A robotic mower is carried by a hollow handle at the tail of its plastic top shell, and this part closes that handle from below and gives the fingers a smooth face. Measured from the drive axle (x forward, y left, z up from the ground), the shell's lower edge lies on a plane at z = 231.5 − 0.227x. Inside the shell are four bosses for 3.9 mm thread-forming screws, at x −83, y ±42 and x −53, y ±113, all ending at z 262. The hand reaches down through the shell's mouth, whose rear edge is at x −71, and pulls up with the whole weight, 155 N. Round the mouth hangs a lip of the shell, 3 mm thick, which ends 11 mm under the shell's outer face. The part must end behind x −20. It lives outdoors in sun and rain; 50,000 are needed a year.

The hand pulls upward, so the load should press this part into the shell and leave its screws free of it. Four hollow posts therefore rise to the bosses at z 262. With the hand in the middle, the two nearest it take about 155 / 2 = 78 N each in compression. The screws go up inside them, with their heads sunk out of the fingers' way.

ASA stands sunlight, and injection moulding suits a curved skin at this volume. The floor is about 2 mm thick and follows the shell's sloping edge, 0.3 mm inside it, so its own rim stays out of the hand. It keeps 0.4 mm from the shell's 3 mm skin.

A 2.5 mm wall rises along the mouth to form the face that the fingers touch. It leans by about 5°, so the hand's room widens downward and the piece leaves its mould. The corner between floor and wall is rounded with 1.2 mm, because the lift bends it there. That is the hollow side. The outer edge, round which the fingers bend, is rounded with 3 mm, because a sharp one, at about 82°, would dig into them under the 155 N. This leaves about 2.5 mm of plastic in the corner.

The model, in CadQuery:

```python
"""Handle grip. Closes the handle from below."""

import math
import cadquery as cq


def pairs(*points):
    """Each point on the left side and on the right."""
    return [(x, side * y) for x, y in points for side in (1, -1)]


def whole(half):
    """A closed plan from its left half, which is listed from the tail to the nose."""
    return [*half, *[(x, -y) for x, y in reversed(half) if y]]


WALL, THIN = 3, 2.5
THIN_COVE = 1.2
RIB_COVE = 0.8
FINGER_ROUND = 3  # of the outer edge, round which the fingers bend
CLEAR = 4.4
POST, POST_BORE = 14, 9
UP = cq.Vector(0, 0, 1)
FOOT = [(-122, 0), (-120, 60), (-110, 108), (-82, 143), (-36, 168), (26, 188), (93, 204), (160, 212), (230, 213), (296, 211), (347, 206), (392, 196), (427, 174), (451, 145), (465, 112), (472, 60), (474, 0)]
KNEE = [(-105, 0), (-103, 56), (-95, 100), (-72, 132), (-30, 155), (29, 174), (94, 191), (160, 201), (230, 204), (295, 203), (346, 199), (390, 189), (424, 170), (447, 143), (461, 111), (468, 59), (470, 0)]
CREASE = [(-100, 0), (-98, 55), (-90, 98), (-68, 128), (-28, 151), (30, 171), (95, 188), (160, 198), (230, 201), (295, 200), (345, 196), (388, 185), (420, 165), (442, 139), (454, 108), (459, 58), (461, 0)]
MOUTH = [(-71, 0), (-69, 42), (-63, 72), (-49, 94), (-20, 111), (35, 131), (98, 146), (160, 154), (228, 157), (285, 155), (322, 151), (348, 142), (367, 128), (380, 109), (388, 84), (392, 45), (393, 0)]
FOOT_LEVEL, KNEE_LEVEL, CREASE_LEVEL, MOUTH_LEVEL = (60, 0), (234, 0.18), (259, 0.18), (281.5, 0.14)
HANDLE_LEVEL = (231.5, 0.227)  # underside of the handle
LIP = 11
GRIP_SCREWS, GRIP_SEAT, GRIP_END = pairs((-83, 42), (-53, 113)), 262, -22


def mix(a, b, share):
    return [mix(p, q, share) for p, q in zip(a, b)] if isinstance(a, (list, tuple)) else a + (b - a) * share


def over(level, drop=0, reach=600):
    """All that lies over a level (height at x = 0, fall per mm forward)."""
    height, fall = level
    return (
        cq.Workplane("XZ")
        .polyline([(-reach, height - drop + fall * reach), (-reach, reach), (reach, reach), (reach, height - drop - fall * reach)])
        .close()
        .extrude(reach, both=True)
    )


def ring(half, level, inset, like):
    """A smooth closed plan on a level, in four quarters; like spaces its points, so that the rings of one loft match."""
    points, guide = [cq.Vector(p) for p in whole(half)], [cq.Vector(p) for p in whole(like)]
    run = [0.0]
    for a, b in zip(guide, guide[1:] + guide[:1]):
        run.append(run[-1] + (b - a).Length / 1000)
    ways = [(p - a).normalized() + (b - p).normalized() for a, p, b in zip(points[-1:] + points, points, points[1:] + points[:1])]
    points = [p + way.cross(UP).normalized() * inset for p, way in zip(points, ways)]
    points = [cq.Vector(p.x, p.y, level[0] - level[1] * p.x) for p in points]
    loop = cq.Edge.makeSpline(points, periodic=True, parameters=run)._geomAdaptor()
    nose, flank = len(half) - 1, len(half) // 2
    stations = [0, flank, nose, 2 * nose - flank, 2 * nose]
    tangents = [cq.Vector(loop.DN(run[k], 1)) for k in stations]
    tangents = {k: (own + cq.Vector(-twin.x, twin.y, -twin.z)) * 0.5 for k, own, twin in zip(stations, tangents, tangents[::-1])}  # the same left and right
    closed = points + points[:1]
    return cq.Wire.assembleEdges([
        cq.Edge.makeSpline(closed[a:b + 1], tangents=[tangents[a], tangents[b]], parameters=run[a:b + 1], scale=False)
        for a, b in zip(stations, stations[1:])
    ])


def banded(*bands):
    """A solid from bands of skin, each lofted through two or three rings; a band starts on the last ring of the one before."""
    skin = [face for rings in bands for face in cq.Solid.makeLoft(rings).Faces() if face.geomType() != "PLANE"]
    ends = [cq.Face.makeFromWires(bands[0][0]), cq.Face.makeFromWires(bands[-1][-1])]
    return cq.Solid.makeSolid(cq.Shell.makeShell(ends + skin)).fix()


def shell_loft(depth=0):
    """The top shell's full body before anything is cut from it, depth under its skin."""
    flank = [(FOOT, FOOT_LEVEL, 1, 0.5), (KNEE, KNEE_LEVEL, 1, 0.1)]
    shoulder = [(mix(KNEE, CREASE, 0.35), mix(KNEE_LEVEL, CREASE_LEVEL, 0.55), 0.97, 0.25), (CREASE, CREASE_LEVEL, 0.85, 0.55)]
    slope = [(mix(CREASE, MOUTH, f), mix(CREASE_LEVEL, MOUTH_LEVEL, rise), inward, down)
             for f, rise, inward, down in ((0.05, 0.085, 0.72, 0.7), (0.13, 0.18, 0.62, 0.78), (0.62, 0.7, 0.52, 0.86), (1.1, 1.06, 0.35, 0.94))]
    rings = [ring(plan, (z - down * depth, fall), inward * depth, CREASE) for plan, (z, fall), inward, down in flank + shoulder + slope]
    return cq.Workplane(obj=banded(rings[:2], rings[1:4], rings[3:6], rings[5:]))


def grip_opening(grow=0):
    """The hand's room in front of the grip; it widens downward."""
    rings = [ring(MOUTH, (MOUTH_LEVEL[0] - drop, MOUTH_LEVEL[1]), -grow - (drop - 9) / 12, CREASE) for drop in (60, 0)]
    return cq.Workplane(obj=cq.Solid.makeLoft(rings, True))


def pegs(root, tip, d, draft=0.6):
    """Upright bosses or core pins at the screws: d across at the tip, wider at the root."""
    length = tip - root
    cone = cq.Solid.makeCone(d / 2 + length * math.tan(math.radians(draft)), d / 2, length)
    return (
        cq.Workplane("XY", origin=(0, 0, root))
        .pushPoints(GRIP_SCREWS)
        .eachpoint(lambda loc: cone.moved(loc), useLocalCoordinates=True)
    )


def on_floor(edge, rise):
    """Whether an edge's middle lies this far over the handle's underside."""
    height, fall = HANDLE_LEVEL
    middle = edge.positionAt(0.5)
    return abs(middle.z + fall * middle.x - height - rise) < 0.01


kept = over(HANDLE_LEVEL, -0.3).intersect(
    cq.Workplane("XY").box(200 + GRIP_END, 600, 400, centered=(False, True, False)).translate((-200, 0, 0))
)

# Floor, and the rib round the opening
floor = over(HANDLE_LEVEL).cut(over(HANDLE_LEVEL, -THIN))
part = (
    shell_loft(WALL + 0.4)
    .intersect(floor)
    .union(grip_opening(THIN).intersect(shell_loft(LIP + 0.3)))
    .cut(grip_opening())
    .intersect(kept)
)
around = grip_opening(THIN + 1).val()
part = part.edges().filter(lambda e: on_floor(e, THIN) and around.isInside(e.positionAt(0.5))).fillet(THIN_COVE)

# Hollow posts: a screw goes up each from the root and out through the tip
part = (
    part.union(pegs(235, GRIP_SEAT, POST))
    .cut(pegs(235 - 1, GRIP_SEAT - WALL, POST_BORE))
    .cut(
        cq.Workplane("XY", origin=(0, 0, GRIP_SEAT - WALL - 1))
        .pushPoints(GRIP_SCREWS)
        .circle(CLEAR / 2)
        .extrude(WALL + 2)
    )
    .intersect(kept)
)
part = part.edges().filter(lambda e: e.geomType() == "ELLIPSE" and on_floor(e, THIN)).fillet(RIB_COVE)

# The fingers' edge lies at the opening, on the floor's underside
beside = grip_opening(1).val()
part = part.edges().filter(lambda e: on_floor(e, 0.3) and beside.isInside(e.positionAt(0.5))).fillet(FINGER_ROUND)

result = part
```
